- Closes a servo's gear chamber, guides its output shaft and mounts it in a model.
- Heights from the servo's base, y from its centre, mm. It seats at 24 on a 19.8 × 40.2 outline; dowels up to 26.1 locate its walls from inside, 1.0 in.
- Mounting plate's top at 26.3; grommets for 4.2 holes on 10 × 49.
- Four 2 mm thread-forming screws from below at 15.4 × 35.8, tips at 29.5.
- 1.2 gear pins end at 34.5 (y -1.2) and 34.8 (y -10.2). Gears reach 33.6; the middle one, 14.6 across from 30.9 up, is dished to 32.8 near its pin.
- Output at y 10.2: wheel 17.0 across up to 30.7; bronze bushing 9.2 × 2.3 from 34.1, side load 61 N; journal 6.02. The horn turns above 38.
- The output's tab, 3 wide, radius 7.2, from 30.7 to 32.9, must stop 95° either side of +y, at 48 N.
- Flat for a 15.8 × 10.2 label. 200,000 yearly, up to 60 °C.

The ears and the shaft's upper bearing share one piece, so the rod's pull goes straight to the frame. It is moulded in glass-filled PBT, parted under the ears and gated at an ear's tip. The walls are 1.0 mm.

The bushing sits on six crush ribs that stand 0.03 mm into it, while the wall behind is 0.06 mm clear. A plain press fit would load the whole boss, and this material is brittle.

Two ribs hang from the roof as stops, 1.8 mm thick and 4.1 mm long. With 48 N acting 2.15 mm below the roof, they see about 47 MPa even without the side wall's help.

The roof slopes down toward the motor end. The raised label pad and its lobe leave 0.7 mm of plastic over both pin sockets. The ears are 2.5 mm thick with a middle rib, and their holes open toward the tips. The screws get 1.7 mm pilots.

The part in CadQuery (millimetres):

```python
"""Top case."""

import cadquery as cq
from math import radians, tan

STAGES = [(0.3, 9, 51, 20, 0.45, 0, 0.18),  # each gear stage: module, pinion teeth, wheel teeth; the rest isn't used here
          (0.3, 10, 50, 25, 0.3, -0.05, 0.2), (0.4, 10, 35, 25, 0.3, -0.1, 0.2), (0.4, 16, 41, 22.5, 0.2, 0.15, -0.05)]
CENTRES = [module * (pinion + wheel) / 2 for module, pinion, wheel, *_ in STAGES]
OUTPUT_Y = 10.2
CENTRE_Y = OUTPUT_Y - CENTRES[3]
MOTOR_Y = CENTRE_Y - CENTRES[0]
TRAVEL = 95  # from neutral to each stop
CASE_W, CASE_L, CASE_R = 19.8, 40.2, 1.2  # at the upper seam; the draft widens it downward
DRAFT = 0.5
UPPER_SEAM = 24.0
BLEND_R = 0.3
SEAM_R = 0.15
TOP_WALL = 1.0
LEAD_IN, ROOT_R = 0.3, 0.4  # chamfers at seats and radii in inside corners
SCREW_PITCH = (15.4, 35.8)  # four case screws from below
SCREW_L = 28.0
SCREW_SEAT, SCREW_HOLE, SCREW_PILOT = 1.5, 2.2, 1.7
POST_R = 2.0
FIT_PLAY, CRUSH, CRUSH_R, CRUSH_RIBS = 0.12, 0.03, 0.4, 6  # a ribbed seat's play, how far its crush ribs stand into what they hold, their radius and number
TOP_Z, EDGE_R = 35.2, 0.6
SLOPE_Y, SHOULDER_Z = -4.0, 32.3
FIELD_W, FIELD_Y0, FIELD_Y1, FIELD_H, FIELD_R, NOTCH_R = 17.6, 0.0, 18.8, 0.4, 1.0, 3.1
FIELD_Z = TOP_Z + FIELD_H
PAD_Y0, PAD_Y1, RAMP_ANGLE, LOBE_R = -13.6, -1.3, 45, 2.0
CONE_R0, CONE_R1, CONE_Z, CROWN_R, CROWN_Z = 7.1, 5.6, 37.0, 4.7, 37.4
TICK_STEP, TICK_R, TICK_L, TICK_W, TICK_DEEP = 30, 7.75, 1.1, 0.35, 0.2
EAR_Z, EAR_T, EAR_W, EAR_SPAN, EAR_R = 26.3, 2.5, 17.8, 54.4, 1.0
MOUNT_PITCH, MOUNT_D, MOUNT_GAP = (10.0, 49.0), 4.2, 2.7  # standard servo mounting pattern, for rubber grommets
MOUNT_SEAT_D, MOUNT_SEAT_DEEP = 6.0, 0.1
RIB_W, RIB_H, RIB_END = 1.8, 1.5, 24.0
ROOF_Z, ROOF_T = 34.1, 1.1
STOP_T, STOP_R = 1.8, 5.0  # the ribs end clear of the bushing's way in
THRUST_Z = 25.3
END_PLAY = 0.1
SECOND_Z = 24.9
SECOND_H = 8.7
THIRD_Z = 26.5
THIRD_H = 7.1
THIRD_DISH = 0.8
HUB_D = 2.8
PIN_SOCKET = 1.21
SHORT_PIN_Z, SHORT_PIN_L = 25.8, 9.0
PIN_SOCKETS = [(CENTRE_Y, THIRD_Z + THIRD_H - THIRD_DISH + END_PLAY), (MOTOR_Y, SECOND_Z + SECOND_H + END_PLAY)]  # y and z of their mouths in the top case
OUTPUT_Z = THRUST_Z + END_PLAY
WHEEL_Z = 1.1
WHEEL_FACE = 4.2
JOURNAL_D = 6.1
TAB_W = 3.0
BUSH_D, BUSH_H = 9.2, 2.3  # crush ribs hold it and spare the brittle boss; the gear's shoulder shuts it in


def level(z, x=0, y=0):
    return cq.Workplane("XY", origin=(x, y, z))


def rounded_rect(width, length, radius):
    return cq.Sketch().rect(width, length).vertices().fillet(radius)


def side_prism(points, half_width):
    """A profile in y and z, drawn half_width to each side."""
    return cq.Workplane("YZ").polyline(points).close().extrude(half_width, both=True)


def case_prism(z0, z1, inset, post_r=0, angle=DRAFT):
    """The case's outline, set in by inset, less the four corner posts round the screws, drawn from z0 to z1 and narrowing by its draft."""
    outline = rounded_rect(CASE_W - 2 * inset, CASE_L - 2 * inset, max(CASE_R - inset, 0.3))
    prism = level(z0).placeSketch(outline).extrude(z1 - z0, taper=angle)
    if post_r:
        for x in (-1, 1):
            for y in (-1, 1):
                corner = level(z0, x * (SCREW_PITCH[0] / 2 + post_r), y * (SCREW_PITCH[1] / 2 + post_r))
                post = corner.placeSketch(rounded_rect(4 * post_r, 4 * post_r, post_r)).extrude(z1 - z0, taper=-angle)
                prism = prism.cut(post)
    return prism


def ribbed_seat(z, diameter, depth):
    """A seat on the output's axis, open downward. Its wall has draft; its straight crush ribs, each with a narrow land, hold a round part without play."""
    radius = (diameter + FIT_PLAY) / 2
    wall = cq.Solid.makeCone(radius + depth * tan(radians(DRAFT)), radius, depth, cq.Vector(0, OUTPUT_Y, z))
    ribs = (
        level(z, y=OUTPUT_Y)
        .polarArray(diameter / 2 - 1.5 * CRUSH + CRUSH_R, 0, 360, CRUSH_RIBS)
        .circle(CRUSH_R)
        .extrude(depth)
    )
    core = level(z, y=OUTPUT_Y).circle(diameter / 2 - CRUSH).extrude(depth)
    return cq.Workplane(obj=wall).cut(ribs).union(core)


end, slope = CASE_L / 2, (TOP_Z - SHOULDER_Z) / (CASE_L / 2 + SLOPE_Y)
ramp_foot = PAD_Y0 - (FIELD_Z - SHOULDER_Z) / tan(radians(RAMP_ANGLE))
ear_top = EAR_Z + EAR_T

# carries the label, and has a lobe over the centre pin
pad = (
    side_prism([(ramp_foot, SHOULDER_Z), (PAD_Y1, SHOULDER_Z), (PAD_Y1, FIELD_Z), (PAD_Y0, FIELD_Z)], FIELD_W / 2)
    .edges().filter(lambda e: e.BoundingBox().zlen > 1).fillet(FIELD_R)
    .faces(">Z").edges().fillet(SEAM_R)
    .union(level(TOP_Z, y=CENTRE_Y).circle(LOBE_R).extrude(FIELD_H))
)

# raised round the shaft, with its angle marks
ticks = (
    level(FIELD_Z, y=OUTPUT_Y)
    .polarArray(TICK_R, TICK_STEP - 90, TICK_STEP, 360 // TICK_STEP - 1, fill=False)
    .rect(TICK_L, TICK_W)
    .extrude(-TICK_DEEP)
)
field = (
    level(TOP_Z, y=(FIELD_Y0 + FIELD_Y1) / 2)
    .placeSketch(rounded_rect(FIELD_W, FIELD_Y1 - FIELD_Y0, FIELD_R))
    .extrude(FIELD_H)
    .cut(level(TOP_Z, y=CENTRE_Y).circle(NOTCH_R).extrude(FIELD_H))
    .faces(">Z").edges().fillet(SEAM_R)
    .cut(ticks)
)

boss = (
    cq.Workplane("YZ", origin=(0, OUTPUT_Y, FIELD_Z))
    .polyline([
        (0, 0), (CONE_R0, 0), (CONE_R1, CONE_Z - FIELD_Z), (CROWN_R, CONE_Z - FIELD_Z),
        (CROWN_R, CROWN_Z - FIELD_Z), (0, CROWN_Z - FIELD_Z),
    ])
    .close()
    .revolve(360, (0, 0), (0, 1))
    .edges("%CIRCLE").filter(lambda e: abs(e.radius() - CONE_R1) < 1e-4).fillet(BLEND_R)
    .faces(">Z").edges().fillet(SEAM_R)
)

# with their ribs and open holes
ears = (
    level(EAR_Z)
    .placeSketch(rounded_rect(EAR_W, EAR_SPAN, EAR_R))
    .extrude(EAR_T, taper=DRAFT)
    .faces(">Z").edges().fillet(BLEND_R)
    .union(level(ear_top).placeSketch(rounded_rect(RIB_W, 2 * RIB_END, 0.6)).extrude(RIB_H, taper=2))
    .faces(">Z").edges().fillet(BLEND_R)
    .cut(level(EAR_Z).rarray(*MOUNT_PITCH, 2, 2).circle(MOUNT_D / 2).extrude(EAR_T))
    .cut(level(EAR_Z).rarray(MOUNT_PITCH[0], EAR_SPAN, 2, 2).rect(MOUNT_GAP, MOUNT_D).extrude(EAR_T))
    .cut(level(ear_top).rarray(*MOUNT_PITCH, 2, 2).circle(MOUNT_SEAT_D / 2).extrude(-MOUNT_SEAT_DEEP))
)

# the gear chamber
room = (
    case_prism(UPPER_SEAM, ROOF_Z, TOP_WALL, POST_R)
    .faces(">Z").edges().fillet(ROOT_R)
    .cut(side_prism([(-end, SHOULDER_Z - ROOF_T), (SLOPE_Y, ROOF_Z), (SLOPE_Y, TOP_Z), (-end, TOP_Z)], CASE_W))
    .union(side_prism(
        [(ramp_foot + 0.9, SHOULDER_Z - ROOF_T + 0.3), (SLOPE_Y, SHOULDER_Z - ROOF_T + 0.3), (SLOPE_Y, ROOF_Z), (PAD_Y0 + 0.2, ROOF_Z)],
        FIELD_W / 2 - TOP_WALL,
    ))
)
for side in (1, -1):  # the stop ribs, which the output gear's tab meets
    stop = (
        level(ROOF_Z, y=OUTPUT_Y)
        .transformed(rotate=(0, 0, 90 - side * TRAVEL))
        .center((CASE_W / 2 + STOP_R) / 2, -side * (TAB_W + STOP_T) / 2)
        .rect(CASE_W / 2 - STOP_R, STOP_T)
        .extrude(OUTPUT_Z + WHEEL_Z + WHEEL_FACE + 0.3 - ROOF_Z)
    )
    room = room.cut(stop)
for y, mouth in PIN_SOCKETS:
    room = room.cut(level(mouth, y=y).circle(HUB_D / 2 + 0.2).extrude(2))

# Shell, sloping down to the motor end, with the label pad rising from the slope
top = (
    case_prism(EAR_Z, TOP_Z, 0)
    .cut(side_prism([(-end - 1, SHOULDER_Z - slope), (SLOPE_Y, TOP_Z), (SLOPE_Y, TOP_Z + 1), (-end - 1, TOP_Z + 1)], CASE_W))
    .edges()
    .filter(lambda e: e.BoundingBox().zmin > SHOULDER_Z - 1 and (abs(e.Center().x) > 1 or abs(e.Center().y) > end - 1))
    .fillet(EDGE_R)
    .union(case_prism(UPPER_SEAM, EAR_Z, 0, angle=0))
    .faces("<Z").edges().fillet(SEAM_R)
    .union(pad)
    .union(field)
    .union(boss)
    .union(ears)
)

# Inside: chamber, bushing seat, pin sockets and screw pilots
top = (
    top.cut(room)
    .cut(ribbed_seat(ROOF_Z, BUSH_D, BUSH_H))
    .cut(cq.Solid.makeCone(BUSH_D / 2 + LEAD_IN, BUSH_D / 2 - LEAD_IN, 2 * LEAD_IN, cq.Vector(0, OUTPUT_Y, ROOF_Z)))
    .cut(level(ROOF_Z, y=OUTPUT_Y).circle(JOURNAL_D / 2 + 0.2).extrude(CROWN_Z - ROOF_Z))
)
for y, mouth in PIN_SOCKETS:
    top = (
        top.copyWorkplane(cq.Workplane("YX", origin=(0, y, mouth)))
        .cskHole(PIN_SOCKET, PIN_SOCKET + 2 * LEAD_IN, 90, SHORT_PIN_Z + SHORT_PIN_L + END_PLAY - mouth)
    )
top = (
    top.copyWorkplane(cq.Workplane("YX", origin=(0, 0, UPPER_SEAM)))
    .rarray(SCREW_PITCH[1], SCREW_PITCH[0], 2, 2)
    .cskHole(SCREW_PILOT, SCREW_HOLE, 60, SCREW_SEAT + SCREW_L + 0.8 - UPPER_SEAM)
)
for x in (-SCREW_PITCH[0] / 2, SCREW_PITCH[0] / 2):  # the tall posts are cored on up, against sink
    top = top.cut(cq.Solid.makeCone(
        SCREW_PILOT / 2 - 0.05, SCREW_PILOT / 2 - 0.15, ROOF_Z - 0.4 - SCREW_SEAT - SCREW_L,
        cq.Vector(x, SCREW_PITCH[1] / 2, SCREW_SEAT + SCREW_L),
    ))

result = top
```
